- Closes the top of a robot's hollow neck column round a turning spindle. It must come off while the spindle and all above it stay in place.
- Datum: the spindle's axis, on the column's top edge.
- The column is 258 x 138 mm with half-round ends and a 3 mm wall. Two like halves form it, with seams at x = 60 on the front and x = -60 on the back.
- M3 threads for the cap lie in the column's top at (30, 61.5) and (103.5, -43.5), and at the same places turned by 180°.
- The spindle is 42 mm thick here. A 92 mm collar turns with it, its lower edge at z = 8.5.
- Wiped daily, and now and then leaned on by a hand.
- For ten robots a year.

A one-piece ring can't pass the spindle, so the cap is split into two like halves that slide out from under the collar, one to the back and one to the front. One shape, milled 20 times a year from aluminium 6061, its sharp edges broken by 0.3 mm and then painted, does for both.

I let the split follow the column's own seams at x = ±60 and join them along the middle. Each half thus has one round end and one flat side, and the joint lines run on from the column. Where the split turns, both corners of a half have a 3 mm radius, since a milling cutter can't leave the inner one sharp.

The cap is 7 mm high, which leaves 1.5 mm under the collar. Its 46 mm bore clears the spindle by 2 mm, and lies well inside the collar's edge, so a wet cloth can't drip straight into it. It could drip through the seams, which are 0.8 mm wide at x = ±60 and 0.4 mm along the middle. So once the cap is on, they are filled with neutral silicone sealant wherever they show; it is cut out when the cap comes off, and renewed when it goes back. Under the collar they stay open, like the bore.

The cap is solid, 7 mm thick throughout, because nothing bears the edge along the middle, 66 mm from the wall. Printed in PA12 with a 3 mm top, it would sag there under a hand, and ribs below wouldn't prevent it: the long one would end free at the seam. Even if the wall held such a piece fast over its full 120 mm, 50 N on that edge would bend the PA12 (1,700 MPa) by 50 x 66³ / (3 x 1,700 x 270) = 10 mm, and a free corner gives more. For 7 mm of aluminium (69,000 MPa) the same sum gives 50 x 66³ / (3 x 69,000 x 3,430) = 0.02 mm, or 0.08 mm if only 30 mm of the width bears a push on the free corner.

Such a push also tips the half about a line between the ends of the wall below it, 44 mm from the corner. The nearer screw, 47 mm beyond that line, would hold it down alone with 50 x 44 / 47 = 47 N. Each half weighs 0.28 kg. The M3 holes are countersunk, and the screw heads end just inside the 4 mm rounding of the edge.

The part in CadQuery (millimetres):

```python
"""One half of the column's cap, milled from aluminium. Two of them close the column, and slide out from under the collar."""

import cadquery as cq

CLEAR = {3: 3.4, 4: 4.5, 5: 5.5, 6: 6.6, 8: 9.0}

SEAM = 0.4  # filled with silicone sealant once the cap is on
SEAM_R = 3  # where the split turns, for the milling cutter
COLUMN_W = 258
COLUMN_D = 138
CAP_H = 7
CAP_EDGE = 4
COLUMN_FLAT = (COLUMN_W - COLUMN_D) / 2
CAP_SCREWS = [(30, 61.5), (103.5, -43.5)]
CAP_BORE = 46


def other_half():
    """What lies beyond the column's two seams."""
    x, y, far = COLUMN_FLAT, SEAM / 2, COLUMN_W
    return (
        cq.Workplane("XY")
        .polyline([(SEAM + x, -far), (SEAM + x, y), (SEAM - x, y), (SEAM - x, far), (-far, far), (-far, -far)])
        .close()
        .extrude(CAP_H)
        .edges("|Z and (not >Y) and (not <Y)")
        .fillet(SEAM_R)
    )


result = (
    cq.Workplane("XY")
    .slot2D(COLUMN_W, COLUMN_D)
    .extrude(CAP_H)
    .faces(">Z")
    .edges()
    .fillet(CAP_EDGE)
    .faces(">Z")
    .workplane(origin=(0, 0, CAP_H))
    .hole(CAP_BORE)
    .cut(other_half())
    .faces(">Z")
    .workplane(origin=(0, 0, CAP_H))
    .pushPoints(CAP_SCREWS)
    .cskHole(CLEAR[3], 2.24 * 3, 90)
)
```
